- Closes the right side of a gear case in a walking robot and carries the far ends of its shafts.
- Datum: crankshaft axis, at the case's open face. "In" is toward the gears.
- Crankshaft: 6 mm bush, from 0.7 in to 1.5 out.
- A tail rod with a 14 mm eye circles the crankshaft by 1.3 mm. Its outer face is 1 mm in, and it must not slide outward.
- Gear pins, 2 mm: at 14.25, 28.5 and 42.75 mm ahead, ending 5.6 in, 1.1 in and 3.4 out. The pinion hubs on them end 9.4, 4.9 and 0.4 in. Each hub carries a 23.2 mm wheel, 3 mm wide, that ends 0.3 mm before the hub does.
- Motor shaft: 2 mm, 54.8 ahead and 7.55 below, ending 3.5 out. Its pinion, 7.3 mm across, ends 0.2 in. Both float endwise.
- Leg guide: a 4 mm pin, 2.3 to 6.4 out, slides 24 ± 6 mm from the crankshaft on a line rising 12° forward, with up to 64 N.
- A crank sweeps 12.5 mm round the crankshaft from 2.3 out, and a side rod sweeps past 6.5 mm out.
- Case screws, 2.2 mm: 55.5 ahead and 7 above; 11 behind, at 11 above and 11 below.
- 2 a year.

This part supports three gear pins and the crankshaft, so their bores are reamed after printing, in a jig with the case's centres: a reamer alone follows the printed hole, and the sockets' 0.05 mm of play can't take up a print's scatter of 0.1 mm or more. PA12 powder printing gives the posts and the leg's slot on a 1.5 mm plate in one piece.

Each pin runs into a blind socket of 2.05 mm, a sliding fit, because the pins are already fixed in the case and the lid has to go on over all three at once. The posts end 0.2 mm from the pinion hubs, which leaves the gears free to turn. The foremost post stands 5.6 mm out to make its socket deep enough and still clears the side rod.

Round the crankshaft the plate thickens to 2.2 mm over a 15 mm disc. That seats the bush, and its face, 0.3 mm from the tail rod's eye, keeps the rod in place.

The guide slot is 4.2 mm wide and ends 0.4 mm short of the side rod. The motor shaft passes through a 3 mm hole, and a recess 0.5 mm deep leaves its pinion 0.7 mm to float outward.

CAD program (CadQuery, mm):

```python
"""Gear case lid, in the robot's coordinates.

The crankshaft's axis lies at x = 194, z = 44, and the case's open face at y = 12. Ahead is -x, out is +y, up is +z.
"""

import math
import cadquery as cq

SEAM = 44
CLEAR = 2.5
BOSS = 5.4
HIP_X = 194
THROW = 6
GUIDE_ARM = 24
GUIDE_SLOPE = 12
MODULE = 0.5
PINION_TEETH = 12
WHEEL_TEETH = 45
CENTRES = MODULE * (PINION_TEETH + WHEEL_TEETH) / 2
PINION_WIDE = 5
HUB_LONG = 3.3
END_PLAY = 0.2
LAYSHAFTS = [(HIP_X - k * CENTRES, y) for k, y in ((3, 3.3), (2, -1.2), (1, -5.7))]  # x, and y where the pinion starts
PIN_SOCKET = 4.2
MOTOR_SLOPE = 32
MOTOR_CAN = (20, 15, 25)
MOTOR_X, MOTOR_Z = LAYSHAFTS[0][0] - CENTRES * math.cos(math.radians(MOTOR_SLOPE)), SEAM - CENTRES * math.sin(math.radians(MOTOR_SLOPE))
CASE_IN, CASE_OUT, GEAR_ROOM, CASE_WALL, MOTOR_ROOM = 12, 13.5, 12.1, 1.5, 0.3
CASE_SCREWS = ((138.5, 51), (205, 55), (205, 33))
BUSH_SEAT = 6
BUSH_IN = 11.3
ROD_Y = 18.5
GUIDE_SLOT = 4.2
DOWEL_RUN = 2.05


def sin(degrees):
    return math.sin(math.radians(degrees))


def cos(degrees):
    return math.cos(math.radians(degrees))


def barrel(spots, d, y0, y1):
    """Cylinders across the body."""
    return cq.Workplane("XZ", origin=(0, y0, 0)).pushPoints(spots).circle(d / 2).extrude(y0 - y1)


def slot(middle, length, d, angle, y0, y1):
    """A round-ended bar across the body, with length between the centres of its ends."""
    return (
        cq.Workplane("XZ", origin=(0, y0, 0))
        .pushPoints([middle])
        .slot2D(length + d, d, angle)
        .extrude(y0 - y1)
    )


def turned(x, profile):
    """A profile of (radius, y), turned about the shaft's axis at x."""
    return cq.Workplane("XY", origin=(x, 0, SEAM)).polyline(profile).close().revolve(360, (0, 0), (0, 1))


def pin_socket(x, y, d, size=0.2):
    """A blind hole for a layshaft's pin, from the face at y outward, with a chamfer at its mouth."""
    r, end = d / 2, y + PIN_SOCKET
    return turned(x, [(0, y), (r + size, y), (r, y + size), (r, end), (0, end + 0.3 * d)])


def case_plate(grow):
    """Round the gear train and the motor, with ears for the screws."""
    first = LAYSHAFTS[0][0]
    motor_grow = MOTOR_ROOM + grow
    motor = barrel([(MOTOR_X, MOTOR_Z)], MOTOR_CAN[0] + 2 * motor_grow, CASE_IN, CASE_OUT).intersect(
        cq.Workplane("XZ", origin=(0, CASE_IN, 0))
        .center(MOTOR_X, MOTOR_Z)
        .rect(30, MOTOR_CAN[1] + 2 * motor_grow)
        .extrude(CASE_IN - CASE_OUT)
    )
    return (
        slot(((first + HIP_X) / 2, SEAM), HIP_X - first, 2 * (GEAR_ROOM + grow), 0, CASE_IN, CASE_OUT)
        .union(motor)
        .union(barrel(CASE_SCREWS, BOSS, CASE_IN, CASE_OUT))
    )


def guide_cheek():
    """The cheek with the slot that guides the leg's pin."""
    middle = (HIP_X - GUIDE_ARM * cos(GUIDE_SLOPE), SEAM + GUIDE_ARM * sin(GUIDE_SLOPE))
    length = 2 * (THROW + 0.5)
    cheek = slot(middle, length, GUIDE_SLOT + 4.4, -GUIDE_SLOPE, CASE_IN, ROD_Y - 0.4)
    return cheek.cut(slot(middle, length, GUIDE_SLOT, -GUIDE_SLOPE, CASE_OUT + 0.5, CASE_OUT + 6.5))


part = case_plate(CASE_WALL)

# the seat of the crankshaft's bush, and the cheek
part = part.union(barrel([(HIP_X, SEAM)], 15, BUSH_IN, CASE_OUT)).union(guide_cheek())
seat = BUSH_SEAT / 2
part = part.cut(
    turned(HIP_X, [(0, BUSH_IN), (seat, BUSH_IN), (seat, CASE_OUT - 0.3), (seat + 0.3, CASE_OUT), (0, CASE_OUT)])
)

for x, y in LAYSHAFTS:
    face = y + PINION_WIDE + HUB_LONG + END_PLAY
    part = part.union(barrel([(x, SEAM)], 4.6, face, max(face + PIN_SOCKET + 1.6, CASE_OUT)))
    part = part.cut(pin_socket(x, face, DOWEL_RUN))

part = (
    part.cut(barrel(CASE_SCREWS, CLEAR, CASE_IN, CASE_OUT))
    .cut(barrel([(MOTOR_X, MOTOR_Z)], 3, CASE_IN, CASE_OUT))
    .cut(barrel([(MOTOR_X, MOTOR_Z)], 8.4, CASE_IN, CASE_IN + 0.5))  # for the rotor's end float
)

result = part
```
